A drone's battery is strapped to the underside of this part, which hangs from two payload rails and slides along them for balance. Four rail carriers stand on its upper face; each takes two 2.2 mm screws driven from the battery's side, at x = ±50 mm and y = ±22.7 and ±37.3 mm from the centre. Two foam strips, 116 × 12 mm, lie between battery and tray at y = ±19, and nothing may stand proud of the battery's face. The straps are 20 mm wide. The load is 22 N, or 66 N in a hard landing. We make 3,000 a year for dry outdoor use.

A flat plate does this job. Phenolic laminate, 2 mm thick, is light, does not conduct and routes cleanly. With all 66 N at the middle of the 100 mm between carriers, bending reaches about 31 MPa beside the windows, well within the laminate's strength.

The plate is 120 × 92 mm with its corners cut off, which leaves material round the outer screws. Two windows, 48 × 24 mm, take out weight between the foam strips. Four slots, 24 × 4 mm, pass the 20 mm straps and leave 5 mm of plate outside them.

The eight 2.7 mm screw holes are countersunk to 4.4 mm. Heads of 4.2 mm then lie 0.1 mm below the surface and cannot press into the battery. All holes, sinks and edges are cut from one side in one setting.

The model, in CadQuery:

```python
"""Battery tray. The battery's face is on top, as it is routed."""

import cadquery as cq

M25_CLEAR = 2.7
PLATE_T = 2
RAIL_PITCH = 60
HANGER_SCREW = 7.3
TRAY_HANGER_X = 50
BATTERY_TRAY_QUARTER = [(60, 40), (54, 46)]
STRAP_SLOT_X, STRAP_SLOT_Y, STRAP_SLOT, TRAY_WINDOW, TRAY_WINDOW_X = 24, 39, (24, 4), (48, 24), 28
TRAY_SINK_D = 4.4


def both_sides(half):
    """A closed outline from its half at +y."""
    return [*half, *[(x, -y) for x, y in reversed(half)]]


def four_quarters(quarter):
    half = [*quarter, *[(-x, y) for x, y in reversed(quarter)]]
    return both_sides(half)


def corners(x, y):
    return [(x, y), (-x, y), (-x, -y), (x, -y)]


def hanger_holes(x):
    return [*corners(x, RAIL_PITCH / 2 - HANGER_SCREW), *corners(x, RAIL_PITCH / 2 + HANGER_SCREW)]


window = (
    cq.Workplane("XY")
    .box(*TRAY_WINDOW, PLATE_T, centered=(True, True, False))
    .edges("|Z")
    .fillet(6)
)

tray = (
    cq.Workplane("XY")
    .polyline(four_quarters(BATTERY_TRAY_QUARTER))
    .close()
    .extrude(PLATE_T)
    .edges("|Z")
    .fillet(4)
    .faces(">Z")
    .workplane(origin=(0, 0, PLATE_T))
    .pushPoints(corners(STRAP_SLOT_X, STRAP_SLOT_Y))
    .slot2D(*STRAP_SLOT)  # for 20 mm straps
    .cutThruAll()
    .cut(window.translate((TRAY_WINDOW_X, 0, 0)))
    .cut(window.translate((-TRAY_WINDOW_X, 0, 0)))
    .faces(">Z")
    .workplane(origin=(0, 0, PLATE_T))
    .pushPoints(hanger_holes(TRAY_HANGER_X))
    .cskHole(M25_CLEAR, TRAY_SINK_D, 90)
)

result = tray
```
